Seven type wheels with 5.0 mm bores turn on this shaft in a numbering stamp, beside thin discs with 5.1 mm bores, and the paper pushes up on them with as much as 150 N. From the shaft's middle, the carrying cheeks begin 16.5 mm out on each side and have 5.0 mm holes; a set screw with a 1 mm tip meets the shaft 18.7 mm out on one side and must fix it sideways, and links with 5.05 mm holes turn on it at 22 mm. The shaft's ends slide up and down in two frame grooves, 5.1 mm wide with floors 52 mm apart, for a million strokes, and 20,000 shafts are needed a year.

The shaft is axle, guide and sideways locator at once, so wear decides the material: hardened shaft steel, sawn from bar and form ground to 4.95 mm. That leaves 0.05 mm in the wheels and 0.15 mm in the frame's grooves. The length of 51.9 mm leaves 0.1 mm between the groove floors.

With all 150 N in the middle of the 33 mm span, the bending stress is 150 × 33 / 4 / 11.9 = 104 MPa, which is low for this steel.

The set screw enters a groove 0.4 mm deep with sloping sides, so it pulls the shaft to its place and any burr stays below the surface. There is a groove 18.7 mm out on both sides, so the shaft goes in either way round. Chamfers 0.8 mm long lead it through the stack of wheels.

The part in CadQuery (millimetres):

```python
"""Shaft."""

import cadquery as cq

GUIDE_X = 26
SHAFT_D = 4.95
SET_SCREW_X = -18.7
SHAFT_GROOVE = 0.4

SHAFT_L = 2 * GUIDE_X - 0.1
SHAFT_HALF = [(SHAFT_D / 2 - depth, x) for x, depth in (  # groove for the set screw, chamfer; it goes in either way round
    (-SET_SCREW_X - 0.9, 0), (-SET_SCREW_X - 0.9 + SHAFT_GROOVE, SHAFT_GROOVE), (-SET_SCREW_X + 0.9 - SHAFT_GROOVE, SHAFT_GROOVE),
    (-SET_SCREW_X + 0.9, 0), (SHAFT_L / 2 - 0.8, 0), (SHAFT_L / 2, 0.45))]
SHAFT_PROFILE = [(r, -x) for r, x in reversed(SHAFT_HALF)] + SHAFT_HALF
corners = [(0, -SHAFT_L / 2), *SHAFT_PROFILE, (0, SHAFT_L / 2)]

result = (
    cq.Workplane("XZ")
    .polyline(corners)
    .close()
    .revolve(360, (0, 0, 0), (0, 1, 0))
)
```
